Inside a robot's control cabinet, a back plate carries about 6 kg of electronics that are wired on the bench and put in as one unit, 20 a year. With y from the middle, positive to the left as seen from the front, and z up from 250 mm above the cabinet's floor, it is held on 20 mm spacers with M6 studs at (−172, 215), (172, 15), (−172, 285) and (172, 175); room is 440 × 320 mm, but the unit goes in from below, between sills 376 mm apart. It takes M4 screws for a computer at y −160 and −30, z 9 and 141; for four servo drivers centred on y 8, 52, 96 and 140, each at (−13, 9) and (+13, 141) from its centreline; and for a mounting rail at y ±145, z 230. Power leads pass in a 30 mm grommet at (−50, 166).

The units and the rail must be fixed from the front, because once the plate stands 20 mm off the cabinet's back nobody reaches behind it. All threads are therefore clinch nuts: fourteen M4 on the back face for the units and the rail, four M6 on the front face for the spacers. The spacers are screwed in from behind on the bench, and M6 screws through the cabinet's back then hold them.

The plate is 3 mm aluminium 5052, 368 × 300 mm, and weighs about 0.9 kg, which helps when the wired unit is lifted in. Aluminium also spreads the heat of the servo drivers. It stays bare, since it sits inside the cabinet, and so the units' metal feet touch metal.

The laser cuts the outline, with 5 mm corners, and the 30 mm lead hole. The clinch-nut holes, 5.4 and 8.7 mm, are drilled to size, because the nuts hold only in a true hole.

The model, in CadQuery:

```python
"""Gear plate. Its lower edge, z = 0 in the text, lies at z = 630 here; its front is the face at x = 0, and x runs toward the cabinet's back."""

import cadquery as cq

CLINCH_HOLE = {4: 5.4, 6: 8.7}
CONVERTER_Y = -50
FEED_Z, FEED_HOLE = 796, 30  # height and diameter of the hole for the power leads
GEAR_PLATE_Y = 184
GEAR_PLATE_Z = (630, 930)
GEAR_PLATE_T = 3
GEAR_PLATE_SCREWS = [(-172, 845), (172, 645), (-172, 915), (172, 805)]
COMPUTER_Y, DRIVER_Y, UNIT_Z, DIN_Z, DIN_L = -95, (8, 52, 96, 140), 705, 860, 310
EAR_PITCH = 132
COMPUTER_EARS = 130
DRIVER_EARS = 26


def about(width, middle=0):
    return middle - width / 2, middle + width / 2


def holes(d, spots, depth):
    return cq.Workplane("YZ").pushPoints(spots).circle(d / 2).extrude(depth)


COMPUTER_HOLES, DRIVER_HOLES = [(y, z) for y in about(COMPUTER_EARS) for z in about(EAR_PITCH)], list(zip(about(DRIVER_EARS), about(EAR_PITCH)))
UNIT_SCREWS = [(COMPUTER_Y + y, UNIT_Z + z) for y, z in COMPUTER_HOLES] + [(middle + y, UNIT_Z + z) for middle in DRIVER_Y for y, z in DRIVER_HOLES]
RAIL_SCREWS = [(y, DIN_Z) for y in about(DIN_L - 20)]

plate = (
    cq.Workplane("YZ")
    .center(0, sum(GEAR_PLATE_Z) / 2)
    .rect(2 * GEAR_PLATE_Y, GEAR_PLATE_Z[1] - GEAR_PLATE_Z[0])
    .extrude(GEAR_PLATE_T)
    .edges("|X")
    .fillet(5)
)
for d, spots in ((CLINCH_HOLE[6], GEAR_PLATE_SCREWS), (CLINCH_HOLE[4], UNIT_SCREWS + RAIL_SCREWS), (FEED_HOLE, [(CONVERTER_Y, FEED_Z)])):
    plate = plate.cut(holes(d, spots, GEAR_PLATE_T))

result = plate
```
